- Closes the underside of a rover's chassis between the axles, so that stones and sand don't reach the cables above.
- Datum: the middle of the chassis. Two box rails run lengthwise, 40 mm wide with edges rounded to 3 mm, centred 58 mm to each side, 1,160 mm long, with their undersides 130 mm above the ground.
- M5 threaded inserts sit in the rails at 0 and 500 mm each way from the middle. Their heads stand 0.6 mm proud.
- A stone may push up with 2.2 kN, spread over about 100 mm of length, midway between the rails.
- Nothing may hang lower than 100 mm above the ground or catch on a stone.
- It comes off for cable work, lying on the ground, so it should be light.
- Two a year.

The plate spans only the 82 mm between the flats of the rails' undersides once the 0.6 mm gap has closed. A 100 mm strip of 4 mm sheet has 267 mm³, so the stone gives 2,200 x 82 / 4 / 267 = 169 MPa. Aluminium 5052-H32 yields at about 190 MPa. It holds, though not by much.

Aluminium makes the plate 1.9 kg; the same sheet in steel would weigh about 5.5 kg. It also needs no paint that stones would scratch off.

Four millimetres also hide the M5 countersunk heads, which are 3.1 mm deep, so nothing catches. The underside lies 125 mm above the ground.

The outline is laser-cut to 156 x 1,120 mm: flush with the rails' outer faces and 20 mm short of their ends. Corners have a 12 mm radius. The six holes are countersunk, and the long edges are broken on a router because hands lift the plate by them.

CAD program (CadQuery, mm):

```python
"""Belly plate, drawn upside down about the middle of the chassis: z = 0 lies against the inserts' heads, and the countersunk face at z = 4 looks to the ground."""

import cadquery as cq

CLEAR = {3: 3.4, 4: 4.5, 5: 5.5, 6: 6.6, 8: 9, 10: 11, 12: 13.5, 16: 17.5}
SUNK_HEAD = 2.24  # ISO 10642: head over thread
SPINE_W = 40
SPINE_X = 58
BELLY_T, BELLY_L, BELLY_SCREWS_Y = 4, 1120, (-500, 0, 500)
SPINE_OUT = SPINE_X + SPINE_W / 2

plate = (
    cq.Workplane("XY")
    .box(2 * SPINE_OUT, BELLY_L, BELLY_T, centered=(True, True, False))
    .edges("|Z")
    .fillet(12)
    .faces(">Z")
    .workplane(origin=(0, 0, BELLY_T))
    .pushPoints([(side * SPINE_X, y) for side in (-1, 1) for y in BELLY_SCREWS_Y])
    .cskHole(CLEAR[5], SUNK_HEAD * 5, 90)
)

result = plate
```
